A submersible's battery pack, 163 in diameter and 612 long, must stay dry at 600 bar, with a test at 750. The housing's body takes a cap at each end, with a spigot of 165.7 diameter, 42 long, two O-rings and six M6 screws on a radius of 92, and it lies in rubber-lined frame openings of 208. Caps come off for service, sea water is all round, and four bodies are needed a year. Each cap carries two zinc anodes, which straps and two of the stainless cap screws join to the body's threads.

The openings leave room for 200 outside once rubber is round it, and the spigots ask for 166 at the mouths. So the wall there is 17, and the metal must be strong: 7075-T6, yield 460 MPa. At 600 bar the hoop stress at the mouth is 2 × 60 × 100² / (100² − 83²) = 386 MPa, 334 von Mises, and 418 at the test. Elastic buckling, 2E/(1 − ν²) × (17/183)³, comes at about 1,290 bar.

The tube is 704 long, so the pack fits between the spigots. It is turned from thick extruded tube. Between the mouths the bore stays at 165, for a slightly thicker wall.

Each mouth has a slim lead-in for the O-rings. The end faces fall 0.15 toward the bore, so a cap that bends under pressure bears on their whole width. M6 threads run 15 deep. Hard anodising protects the surface until it is scratched; from then on the metal relies on the caps' anodes. They reach it only through the screws, so the threads are masked and stay bare.

CAD program (OpenSCAD, mm):

```openscad
// Battery tube.

$fn = 96;

TUBE_D = 200;
TUBE_BORE = 166;
INNER_BORE = 165;
BATTERY_LENGTH = 704;
SPIGOT = 42;
CAP_BOLT_R = 92;
PITCH = 1;  // M6

// A tapped hole down from z = 0; a blind one is drilled three pitches deeper than its thread.
// Threads are cut at their major diameter.
module tapped(d, depth) {
    drill_r = (d - PITCH) / 2;
    drill_depth = depth + 3 * PITCH;
    rotate_extrude()
        polygon([
            [0, 1], [d / 2, 1],
            [d / 2, -depth], [drill_r, -depth],
            [drill_r, -drill_depth], [0, -drill_depth - 0.6 * drill_r]
        ]);
}

SIXTHS = [30:60:330];
FACE_DISH = 0.15;  // the tube's faces fall so much toward the bore: a cap that dishes under its load then bears on their whole width

// The bore's outline from the face at z inward; way is 1 for up, -1 for down.
function mouth(z, way) = [
    [TUBE_D / 2 - 3, z],
    [TUBE_BORE / 2 + 0.8, z + FACE_DISH * way],
    [TUBE_BORE / 2, z + 3 * way],
    [TUBE_BORE / 2, z + (SPIGOT + 4) * way],
    [INNER_BORE / 2, z + (SPIGOT + 6) * way]  // H8, 15 degree lead-in
];

module tube_form(length) {
    r = TUBE_D / 2;
    outside = [[r - 1, -length], [r, 1 - length], [r, -1], [r - 1, 0]];
    low = mouth(-length, 1);
    high = mouth(0, -1);
    rotate_extrude($fn = 360)
        polygon(concat(outside, high, [for (i = [len(low) - 1:-1:0]) low[i]]));
}

module cap_holes() {
    for (a = SIXTHS)
        rotate([0, 0, a])
            translate([CAP_BOLT_R, 0, 0])
                tapped(6, 15);
}

module tube_holes(length) {
    cap_holes();
    translate([0, 0, -length])
        mirror([0, 0, 1])
            cap_holes();
}

difference() {
    tube_form(BATTERY_LENGTH);
    tube_holes(BATTERY_LENGTH);
}
```
